Between the two aluminium bodies of a tandem hydraulic pump sits a piece that closes both pressure chambers and houses the coupling of their shafts. From the middle of the section, x to the outlet side and y up, the shafts lie at (0, -15.7), reach 17.5 mm in from each face, and must end 9 mm apart inside a coupling 20.5 mm across; a 16 mm suction passage crosses at (-17, 0), and four M10 bolts pass on a 60 mm square. Dowels of 6 mm stand 7 mm out of each body at (-17, 39.5) and (14, -41), and the bodies' O-rings and the bearing blocks' seals press on both faces with oil at up to 175 bar. An M18 x 1.5 ISO 6149 port on the outlet side must lead to the suction passage; 3,000 are wanted yearly.

The shafts set the thickness: 17.5 + 9 + 17.5 = 44 mm. Grey cast iron suits a thick piece that is clamped in compression and needs flat sealing faces. It is sand-cast with the parting at mid-thickness and 1.5° draft both ways, then milled parallel on both faces.

A 21.5 mm through hole gives the coupling 0.5 mm of room all round. The port starts on a flat milled 40.8 mm from the middle and runs across to the suction passage. Its axis is at y = 6, so its 12 mm drilling passes nearly 5 mm above the coupling's hole and doesn't break into it.

The dowel holes are 6.03 mm, a free fit, so the plate slides on to dowels that the bodies hold. Bolt holes are 11 mm.

CAD program (CadQuery, mm):

```python
"""Centre plate. The plugged port leads into the gallery: the pump is primed through it, or the steering's return line is piped to it."""

from math import acos, atan2, cos, hypot, pi, radians, sin, tan
import cadquery as cq

CENTRES = 31.4
MID = CENTRES / 2
AXES = [(0, -MID), (0, MID)]  # drive gear and idler, from the middle of a body
COUPLING_D = 20.5
CROWN_R, CORNER_R, BLEND_R = 51.5, 11, 12
GALLERY_D, GALLERY_X = 16, -17  # joins the inlets, past the blocks and through the centre plate
BOLT_PITCH = 60
BOLT_HOLE = 11
BOLTS = [(x * BOLT_PITCH / 2, y * BOLT_PITCH / 2) for x, y in ((1, 1), (-1, 1), (-1, -1), (1, -1))]
SIDE = BOLT_PITCH + 2 * CORNER_R
DOWELS = [(-17, 39.5), (14, -41)]  # uneven, so that the housings fit one way only
DOWEL_D = 6
DOWEL_DEEP = 8
DOWEL_SLIP = DOWEL_D + 0.03
OUTLET = dict(thread=18, pitch=1.5, full=14.5, mouth=19.8, cone=2.4, throat=12)
CONE_ANGLE = 15
DRILL_ANGLE = 140
TAP_LEAD, TAP_ROOM = 2.5, 1.5  # pitches tapped beyond the full thread, and drilled beyond those
DRAFT = 1.5
PLATE_T, PLATE_FLAT = 44, 40.8
CHAMBER_D = COUPLING_D + 1
PLUG_UP = 6
PLUG_BACK = 20


def stack_outline(plane, grow=0):
    """A crown above and below, and a round corner about each tie bolt."""
    crown, corner, blend = CROWN_R + grow, CORNER_R + grow, BLEND_R - grow
    bolt, side = BOLT_PITCH / 2, SIDE / 2 + grow

    # centre of the blend that touches both the crown and the corner
    a, b, c = hypot(bolt, bolt), crown + blend, corner + blend
    up = pi / 4 + acos((a**2 + b**2 - c**2) / (2 * a * b))
    bx, by = b * cos(up), b * sin(up)
    turn = atan2(by - bolt, bx - bolt)

    x1, y1 = bolt + corner * cos(turn / 2), bolt + corner * sin(turn / 2)  # middle of the corner
    x2, y2 = bolt + corner * cos(turn), bolt + corner * sin(turn)  # corner to blend
    x3, y3 = bx - blend * cos((up + turn) / 2), by - blend * sin((up + turn) / 2)  # middle of the blend
    x4, y4 = crown * cos(up), crown * sin(up)  # blend to crown
    return (
        plane.moveTo(side, -bolt)
        .lineTo(side, bolt)
        .threePointArc((x1, y1), (x2, y2))
        .threePointArc((x3, y3), (x4, y4))
        .threePointArc((0, crown), (-x4, y4))
        .threePointArc((-x3, y3), (-x2, y2))
        .threePointArc((-x1, y1), (-side, bolt))
        .lineTo(-side, -bolt)
        .threePointArc((-x1, -y1), (-x2, -y2))
        .threePointArc((-x3, -y3), (-x4, -y4))
        .threePointArc((0, -crown), (x4, -y4))
        .threePointArc((x3, -y3), (x2, -y2))
        .threePointArc((x1, -y1), (side, -bolt))
        .close()
    )


def port_depths(port):
    """How deep a port is tapped."""
    tapped = port["full"] + TAP_LEAD * port["pitch"]
    return tapped, tapped + TAP_ROOM * port["pitch"]


def port_room(port, reach):
    """Sealing cone, thread, tap hole and throat, down from a face at z = 0."""
    r, core, throat = port["thread"] / 2, (port["thread"] - port["pitch"]) / 2, port["throat"] / 2
    seat = port["mouth"] / 2 - port["cone"] * tan(radians(CONE_ANGLE))
    (tapped, floor), point = port_depths(port), throat / tan(radians(DRILL_ANGLE / 2))
    steps = [(0, 0), (port["mouth"] / 2, 0), (seat, port["cone"]), (r, port["cone"] + seat - r), (r, tapped),
             (core, tapped), (core, floor), (throat, floor), (throat, reach), (0, reach + point)]
    return cq.Workplane("XZ").polyline([(x, -z) for x, z in steps]).close().revolve(360, (0, 0), (0, 1))


def plate_casting():
    """Drafted both ways from a parting at half thickness."""
    parting = cq.Workplane("XY", origin=(0, 0, -PLATE_T / 2))
    half = stack_outline(parting, PLATE_T / 2 * tan(radians(DRAFT))).workplane(offset=PLATE_T / 2)
    half = stack_outline(half).loft(ruled=True, combine=False)
    return half.mirror("XY", (0, 0, -PLATE_T / 2), union=True)


spare_port = (
    port_room(OUTLET, PLATE_FLAT - GALLERY_X)
    .rotate((0, 0, 0), (0, 1, 0), 90)
    .translate((PLATE_FLAT, PLUG_UP, -PLUG_BACK))
)
beyond_flat = cq.Workplane("YZ", origin=(PLATE_FLAT, 0, 0)).rect(2 * SIDE, 2 * SIDE).extrude(CORNER_R)

result = (
    plate_casting()
    .cut(beyond_flat)
    .copyWorkplane(cq.Workplane("XY"))
    .pushPoints(AXES[:1])
    .hole(CHAMBER_D)
    .pushPoints([(GALLERY_X, 0)])
    .hole(GALLERY_D)
    .pushPoints(BOLTS)
    .hole(BOLT_HOLE)
    .pushPoints(DOWELS)
    .hole(DOWEL_SLIP, DOWEL_DEEP)
    .copyWorkplane(cq.Workplane("XY", origin=(0, 0, DOWEL_DEEP - PLATE_T)))
    .pushPoints(DOWELS)
    .hole(DOWEL_SLIP, DOWEL_DEEP)
    .cut(spare_port)
)
```
